Two inner doors, one above the other, cover a freezer chamber so that opening one leaves the other half shut. This part fills the gap between them.

- Datums: chamber mid-height and centreline; front face of the shut doors.
- The doors' edges lie 9 mm above and below mid-height. The doors are 24 mm thick and must swing freely past the part.
- Chamber width 606 mm. A bracket on each wall offers a flat face 17 mm behind the datum, with an M4 thread 288 mm from the centreline, screwed from the front.
- Racks slide out over it on a shelf whose surface is 11 mm above mid-height.
- Load: a full rack set down on it by mistake, 50 kg / 4 × 9.81 = 123 N at mid-span. It must not touch the lower door.
- -86 °C; washed with water, wiped with 70% ethanol.
- 1,500 a year.

The gap is 18 mm high, and the part has to fill most of it without rubbing on either door. A 12 mm square bar leaves 3 mm above and below. Its top is also 5 mm under the shelf's surface, so racks pass over it.

With a rack resting on it, the bar spans 576 mm between its screws. The stress is 123 × 576 / 4 / 288 = 62 MPa, against a proof stress of 210 MPa. It sags 123 × 576³ / (48 × 200,000 × 1,728) = 1.4 mm, which leaves 1.6 mm to the lower door.

Stock square bar of 304 is sawn to length, drilled 4.5 mm for the two M4 screws, brushed and passivated. It resists the washing and stays tough in the cold. At 600 mm it is 3 mm short of each wall, so it goes in from the front after the chamber is welded. Against the brackets it lies 5 to 17 mm behind the doors' front, within their thickness.

The model, in CadQuery:

```python
"""Crossbar. Its front face is y = 0, 5 mm behind the shut doors' front; y runs rearward."""

import cadquery as cq

BOTH = (-1, 1)
CW = 303
BAR_T = 12
BAR_L = 600
LUG_HOLE = 15


bar = (
    cq.Workplane("XY")
    .box(BAR_L, BAR_T, BAR_T, centered=(True, False, True))
    .faces(">Y")
    .workplane(origin=(0, 0, 0))
    .pushPoints([(s * (CW - LUG_HOLE), 0) for s in BOTH])
    .hole(4.5)
)

result = bar
```
